Two boards lie one above the other in a drive. The lower one is at up to 840 V, and the upper one is wired to circuits that people touch. They need reinforced insulation between them.

- Datum: x from the centreline, y from the motor's mounting face.
- Gap between the boards: 6. Apart from the connector and spacers named below, the tallest part in it is 3.55 high, at (-1.5, 47.6).
- That part is an isolated converter. Ahead of it the lower board carries 12 V at most; its live leads start at y 51.3, and all behind them counts as live.
- Live pins stand 0.8 above the lower board; their rear row is at y 107.5, x -14.1 to 14.1.
- Upper board: from y 35.2 to 108; half width 20.8 up to y 58, then 29.2.
- Metal spacers, 5.5 across flats, screwed into the earthed casting, at x ±25.8, y 62 and 96.
- A connector, 10 x 4, joins the boards at (-14.5, 39.5).
- The upper board's underside has solder joints; it reaches about 95 °C.
- 6,000 a year.

Air alone will not do: over the tallest part only 6 - 3.55 = 2.45 is left, too little for reinforced separation at 840 V. A solid layer is needed.

Silicone sheet 2 thick stands 95 °C, and is soft enough to settle over solder joints. It leaves 0.45 above the tallest part. Being self-adhesive, it is stuck to the upper board and cannot be forgotten when that board is changed.

It runs to the board's edges at the sides and rear. At the front it starts at y 45, behind the connector and 51.3 - 45 = 6.3 ahead of the first live lead. It is narrow beside the front spacers, and notched round the rear ones, so that no rubber gets between a spacer and the board and tilts it. One stroke of a steel-rule die cuts the whole outline. That no joint pierces it is to be proved by a high-voltage test.

The mat's edge is its weak spot. From a live pin in the rear row it is 6 - 2 - 0.8 = 3.2 up to the mat and 2 round its edge: 5.2, where reinforced insulation at 840 V wants about 8. Round the spacers the upper board is bare. So the upper board's designer is asked to keep its underside and inner layers free of copper, all but the spacers' pads, over those bare places and for 4 inside every edge of the mat but the front one at y 45. That makes 5.2 + 4 = 9.2. The upper board is 1.6 thick, so round its own edge to its top it is only 5.2 + 1.6 = 6.8. So the same designer is asked to let no circuit on top come within 2 of the board's edge anywhere behind y 45: 6.8 + 2 = 8.8. Neither request alters the mat.

CAD program (CadQuery, mm):

```python
"""Barrier mat. Stuck under the control board, it is the reinforced insulation between that board and the live parts below."""

import cadquery as cq

POSTS, POST_D = [(x, y) for y in (62, 96) for x in (-25.8, 25.8)], 7
SHEET_PLAY = 0.45
MAT_T, MAT_Y = 2, 45  # barrier between the boards
BOARD_HALF = 29.2
BOARD_NECK = 20.8
CONTROL_END = 108


def mirrored(right):
    """A whole outline from its right half."""
    return right + [(-x, y) for x, y in reversed(right)]


SHEET_NECK = POSTS[1][0] - POST_D / 2 - SHEET_PLAY
MAT_SIDE = [(BOARD_NECK, MAT_Y), *[(x, POSTS[0][1] + POST_D / 2 + SHEET_PLAY) for x in (BOARD_NECK, BOARD_HALF)],
            *[(x, POSTS[2][1] - POST_D / 2 - SHEET_PLAY) for x in (BOARD_HALF, SHEET_NECK)],
            *[(x, POSTS[2][1] + POST_D / 2 + SHEET_PLAY) for x in (SHEET_NECK, BOARD_HALF)], (BOARD_HALF, CONTROL_END)]

result = (
    cq.Workplane("XY")
    .polyline(mirrored(MAT_SIDE))
    .close()
    .extrude(MAT_T)
    .edges("|Z")
    .fillet(1)
)
```
